Small pins hold the guide rollers in a film-stretching unit, and the same pin should also serve as the hinge of its gate. Eight go into each machine, 1,600 a year.

- Guide rollers: six pins. Each enters a 608 ball bearing (8 mm bore, 7 mm wide, inner ring 12.5 mm across) in the roller's end. The bearing must stand 6 mm off a 6 mm steel arm. An M5 screw comes through the arm from behind.
- Gate: two pins. Each stands on an 8 mm plate, held by an M5 screw from behind. A 6 mm gate arm with an 8.1 mm hole turns on it, 6 mm off the lower plate and 7 mm off the upper one.
- Film pull: up to 450 N sideways on each roller pin.
- The bearing must not slip on its pin. Indoor air, film dust.

Both uses need the same things, an 8 mm journal and 6 mm of stand-off, so one shape serves all eight places. A 12 mm collar, 6 mm high, sets the distance. It is just smaller than the bearing's inner ring, so it never touches the seal.

The journal is 8.007 mm, a light press fit for the bearing, and still free in the gate arm's 8.1 mm hole. It is 6 mm long: 1 mm short of the bearing's far face, and enough, less its 0.5 mm chamfer, to bear on 4.5 to 5.5 mm of the gate arm.

An M5 thread runs right through the 12 mm length, which is simple to tap and takes screws of different reach. With that bore, 450 N at the bearing's middle, 3.5 mm from the collar, gives 37 MPa.

At 1,600 a year the lathe's time is what counts, so it is turned from free-cutting bar.

The part in build123d (millimetres):

```python
"""Idler pin."""

from build123d import *

Z = Vector(0, 0, 1)
BEARING = {608: (8, 22, 7, 12.5), 6003: (17, 35, 10, 22.8), 6201: (12, 32, 10, 18.4), 6203: (17, 40, 12, 24.4), 6204: (20, 47, 14, 28.6)}  # ISO 15: bore, outside, width; inner ring
K5 = 0.007
PIN_COLLAR = 6


def spot(place, *point):
    return (place * Location(point)).position


def way(place, direction):
    return spot(place, *direction) - place.position


def turned(profile, place=Location(), mode=Mode.ADD):
    """Revolves (diameter, z) corners about z; a corner's third number is its chamfer."""
    with BuildSketch(Plane.XZ) as sketch:
        Polygon(*[(c[0] / 2, c[1]) for c in profile], align=None)
        for corner in (c for c in profile if len(c) > 2):
            chamfer(sketch.vertices().sort_by_distance((corner[0] / 2, corner[1]))[0], corner[2])
    revolve(place * sketch.sketch, Axis(place.position, way(place, Z)), mode=mode)


collar = PIN_COLLAR

journal, _, width, _ = BEARING[608]
with BuildPart() as pin:
    turned([(5, 0), (12, 0, 0.5), (12, collar), (journal + K5, collar), (journal + K5, collar + width - 1, 0.5), (5, collar + width - 1)])  # M5 through

result = pin.part
```
